In a robot's wrist the drive to the tool flange turns two right angles. Each corner has one fixed gear, cut in one piece with its shaft, and one loose gear. Design the loose gear; 1,200 a year.
- Mate: straight bevel, 16 teeth, module 2.5, 20° pressure angle, 45° pitch cone, 8 mm face. At the heel its teeth stand 2 mm above the pitch cone and reach 2.7 mm below it. Mesh backlash 0.12 mm, shared equally.
- Shaft: 11.99 mm diameter, with a 4 × 4 × 12 mm key standing 1.5 mm proud. The gear's seat starts 27.5 mm from the point where the axes cross, and the circlip side lies 14.2 mm further on.
- It goes on inside a finished housing, by hand and cold.
- Torque 3.6 N m rated, 9 N m peak, reversing, at up to 4,500 rpm, in oil.
- Room: a 50 mm bore. At the first corner two larger bevel gears share the crossing point, each with its front face 23.2 mm from it: one faces the mate, the other lies behind this gear on the same axis, and its 30 mm bore is open for the hub. Both turn at other speeds.

The drive turns 90° at one to one, so this gear has the mate's teeth: 16 at module 2.5, a 40 mm pitch circle and 42.8 mm over the tips, inside the 50 mm bore.

At the middle of the face the radius is 17.2 mm. Peak torque puts 9 / 0.0172 = 523 N on a tooth, about 90 MPa in its root. Fast running and reversing load still call for hard flanks, so it is 16MnCr5: turned, its teeth milled, then case-hardened and ground.

A 24 mm hub runs back to the seat, 27.5 mm from the cone's apex. From there to the front face the gear is 14.2 mm long and fills its place up to the circlip. At the first corner the hub has 3 mm all round in the larger gear's bore. The back of the toothed part, 22.6 mm from the apex, clears that gear's face by 0.6 mm, and the tips clear the other gear's face by 1.8 mm.

The 12 mm bore is a push fit, so the gear slides on by hand over its key. The broached keyway leaves 4.2 mm of wall in the hub.

The model, in build123d:

```python
"""Small bevel."""

import math
from typing import NamedTuple
from build123d import *

class Mitre(NamedTuple):
    """A straight bevel gear of 45 degrees; back is the distance from its apex to the end of its hub."""
    teeth: int
    face: float
    shaft: float
    hub: float
    back: float


def box_edge(x0, x1, y0, y1, r):
    return [(x0, y0, r), (x1, y0, r), (x1, y1, r), (x0, y1, r)]


KEYS = {12: (4, 4, 2.5), 15: (5, 5, 3), 30: (6, 4, 2.5), 32: (10, 8, 5), 40: (6, 4, 2.5), 88: (10, 6, 3.5)}  # by shaft: width, height, depth; DIN 6885, in smaller, flat sizes on 30, 40 and 88
LEAD_IN = 0.5
GRIP = {28: 0.012, 30: 0.015, 32: 0.016, 40: 0.02, 88: 0.044}
BEVEL_MODULE = 2.5
BEVEL_ADDENDUM = 2
BEVEL_DEDENDUM = 2.7
BEVEL_BACKLASH = 0.12
SMALL_MITRE = Mitre(16, 8, 12, 24, 27.5)


def outline(points):
    """A face from corners (x, y) or (x, y, radius)."""
    spots, runs = [Vector(*p[:2]) for p in points], []
    for k, p in enumerate(points):
        here = spots[k]
        if len(p) < 3 or not p[2]:
            runs.append([here])
            continue
        a, b = (spots[k - 1] - here).normalized(), (spots[(k + 1) % len(spots)] - here).normalized()
        half = math.acos(a.dot(b)) / 2
        runs.append([here + a * (p[2] / math.tan(half)), here + (a + b).normalized() * (p[2] / math.sin(half) - p[2]),
                     here + b * (p[2] / math.tan(half))])
    edges = []
    for run, following in zip(runs, runs[1:] + runs[:1]):
        edges += [Edge.make_three_point_arc(*run)] if len(run) == 3 else []
        edges.append(Edge.make_line(run[-1], following[0]))
    return Face(Wire(edges))


def spin(profile, plane=Plane.XY, mode=Mode.ADD):
    """Revolves a closed profile of (radius, height) about the plane's normal."""
    revolve(plane.location * Plane.XZ.location * outline(profile), Axis(plane.origin, plane.z_dir), mode=mode)


def solid_of(side, plane=Plane.XY, mode=Mode.ADD):
    """Revolves a side line, filled in to the axis."""
    spin([(0, side[0][1]), *side, (0, side[-1][1])], plane, mode)


def bore(d, mouth, floor, plane=Plane.XY, lead=LEAD_IN):
    """Cuts a seat with a lead-in chamfer at its mouth."""
    inward = math.copysign(lead, floor - mouth)
    solid_of([*([(d / 2 + lead, mouth)] if lead else []), (d / 2, mouth + inward), (d / 2, floor)], plane, Mode.SUBTRACT)


def keyway_top(shaft):
    _, height, depth = KEYS[shaft]
    return shaft / 2 + height - depth + 0.3


def keyway(shaft):
    return outline(box_edge(0, keyway_top(shaft), -KEYS[shaft][0] / 2, KEYS[shaft][0] / 2, 0))


def keyed_bore(shaft, z0, z1, shrunk=True):
    """A shrink fit on the larger shafts, or a push fit H7, with its keyway toward +x."""
    bore(shaft - shrunk * GRIP.get(shaft, 0), z1, z0)
    bore(shaft - shrunk * GRIP.get(shaft, 0), z0, z1)
    if shaft in KEYS:
        extrude(Pos(0, 0, z0) * keyway(shaft), z1 - z0, mode=Mode.SUBTRACT)


def half_tooth(module, teeth, r, backlash):
    """Half the angle that a 20 degree involute tooth fills at radius r, in radians."""
    pitch, pressure = module * teeth / 2, math.radians(20)
    roll = math.acos(min(pitch * math.cos(pressure) / r, 1))
    return (math.pi * module - backlash) / (4 * pitch) + math.tan(pressure) - pressure - math.tan(roll) + roll


def cone_point(gear, height, share=1):
    """(radius, z) of a point so far above the pitch cone at the heel, moved toward the apex to that share."""
    pitch = BEVEL_MODULE * gear.teeth / 2
    return share * (pitch + height / math.sqrt(2)), share * (height / math.sqrt(2) - pitch)


def toe_share(gear):
    return 1 - gear.face / (BEVEL_MODULE * gear.teeth / math.sqrt(2))


def mitre_side(gear):
    """The blank from its hub to its toe: back cone, tip cone and front face."""
    root, tip, toe = cone_point(gear, -BEVEL_DEDENDUM - 1), cone_point(gear, BEVEL_ADDENDUM), cone_point(gear, BEVEL_ADDENDUM,
        toe_share(gear))
    return [(gear.hub / 2, -gear.back), (gear.hub / 2, root[1]), root, tip, toe]


def mitre_flank(gear, side=1):
    """The heel's arc of one flank, for a gap that lies toward +x (Tredgold's tooth form)."""
    teeth, points = gear.teeth * math.sqrt(2), []
    pitch = BEVEL_MODULE * teeth / 2
    for r in (pitch - BEVEL_ADDENDUM - 0.15, pitch, pitch + BEVEL_ADDENDUM + 0.6):
        half = math.pi / teeth - half_tooth(BEVEL_MODULE, teeth, r, BEVEL_BACKLASH)
        x, z = cone_point(gear, r * math.cos(half) - pitch)
        points.append((x, side * r * math.sin(half), z))
    return Edge.make_three_point_arc(*points)


def mitre_gap(gear):
    """Flank, rounded root and flank."""
    a, b, (x, z) = mitre_flank(gear), mitre_flank(gear, -1), cone_point(gear, -BEVEL_DEDENDUM)
    return a, Edge.make_three_point_arc(a @ 0, (x, 0, z), b @ 0), b


def mitre_teeth(gear):
    a, root, b = mitre_gap(gear)
    heel = Wire([a, root, b, Edge.make_line(a @ 1, b @ 1)])
    gap = Solid.make_loft([heel.scale(share, about=(0, 0, 0)) for share in (0.5, 1.1)], ruled=True)
    add([Rot(0, 0, (k + 0.5) * 360 / gear.teeth) * gap for k in range(gear.teeth)], mode=Mode.SUBTRACT)


gear = SMALL_MITRE

with BuildPart() as wheel:
    solid_of(mitre_side(gear))
    keyed_bore(gear.shaft, -gear.back, mitre_side(gear)[-1][1])
    mitre_teeth(gear)

result = wheel.part
```
